A metering screw leaves its powder hopper through the rear wall, toward the motor. This part guides the shaft there, takes its thrust and holds the seal. The datum is the outer face of the hopper's boss; "in" is toward the powder.

1. The boss, of clear plastic and 21 mm across, has an M16 x 1 thread, 8 mm long, which opens into the hopper.
2. The shaft is 8 mm, of stainless steel, and turns at 50 rpm, at times at 150.
3. A 15 mm collar on the shaft has its thrust face 11.5 mm in and needs 0.5 mm of float. It pushes outward with up to 350 N when powder jams.
4. A lip seal, 8 x 12 x 3, must keep powder off the running fit.
5. The motor's coupling begins 4 mm out.
6. It is taken out by hand for daily washing, and nobody will oil it.
7. 1,200 a year.

Running dry on steel, in hot water and near food, suits acetal. The part is round and 1,200 a year are few, so it is turned from rod, with thread, thrust face, bore and seal seat in one chucking and therefore true to each other.

The M16 x 1 thread fills the boss, and the inner end stops 11 mm in, 3 mm inside the hopper, which gives the collar its 0.5 mm. That end is the thrust face: a ring from 12 to 14.8 mm across, 59 mm². At 350 N it sees 6 MPa, which acetal bears easily at rest. Rubbing dry at 50 rpm, or 0.035 m/s, that makes 0.2 MPa m/s, about twice what plain acetal bears for long, and at 150 rpm three times that, 0.6 MPa m/s. The face is fit for jams of a few seconds only, and the motor must then stop.

The seal sits in a 12 mm seat at this end, sunk 0.5 mm, so the collar never rubs on it. Behind it, 10 mm of 8.1 mm bore guide the shaft, on the clean side of the lip.

A flange of 22 x 2.5 mm is the hand grip and the stop on the boss. It leaves 1.5 mm to the coupling. At 20 mm its rim would lie 0.5 mm below the boss's, and fingers would bear on the boss; at 22 mm it stands 0.5 mm above. Wet fingers would slip on a smooth rim, so it has a straight knurl of 1 mm pitch: 69 grooves, cut 0.4 mm deep.

The model, in CadQuery:

```python
"""Bush. Screwed into the hopper by its knurled flange; the collar bears on its end, round the sunk seal. The boss's outer face is at y = 124, and y points out, toward the motor."""

import cadquery as cq

PLATE = 2
BOSS_REAR = 124
BUSH_D = 16
CORE_D = 8
COLLAR_Y = 110.5
SCREW_FLOAT = 0.5  # between the collar and the bush; the thrust goes from the collar into the bush, and so stays in the hopper
SEAL_D, SEAL_T, SEAL_SUNK = 12, 3, 0.5
THREAD_RELIEF = 1.5


def relief_r(d):
    """Radius of the relief behind a fine thread."""
    return d / 2 - 0.7


BUSH_FRONT, BUSH_BORE, BUSH_FLANGE = COLLAR_Y + PLATE + SCREW_FLOAT, CORE_D + 0.1, (22, 2.5)  # the flange stands out past the boss, which is 21 across
BUSH_KNURL = 69  # grooves round the flange, 1 apart
BUSH_OUTSIDE = [
    (BUSH_D / 2 - 0.6, BUSH_FRONT),
    (BUSH_D / 2, BUSH_FRONT + 0.6),
    (BUSH_D / 2, BOSS_REAR - THREAD_RELIEF),
    (relief_r(BUSH_D), BOSS_REAR - THREAD_RELIEF),
    (relief_r(BUSH_D), BOSS_REAR),
    (BUSH_FLANGE[0] / 2, BOSS_REAR),
    (BUSH_FLANGE[0] / 2, BOSS_REAR + BUSH_FLANGE[1]),
]
SEAL_Y = BUSH_FRONT + SEAL_SUNK

bush = (
    cq.Workplane("XY")
    .polyline([
        (SEAL_D / 2, BUSH_FRONT),
        *BUSH_OUTSIDE,
        (BUSH_BORE / 2, BUSH_OUTSIDE[-1][1]),
        (BUSH_BORE / 2, SEAL_Y + SEAL_T),
        (SEAL_D / 2, SEAL_Y + SEAL_T),
    ])
    .close()
    .revolve(360, (0, 0, 0), (0, 1, 0))
)

# straight knurl
knurl = (
    cq.Workplane("XZ", origin=(0, BOSS_REAR, 0))
    .polarArray(BUSH_FLANGE[0] / 2, 0, 360, BUSH_KNURL)
    .polygon(4, 0.6 * 2**0.5)
    .extrude(1.5 * BUSH_FLANGE[1], both=True)
)

result = bush.cut(knurl)
```
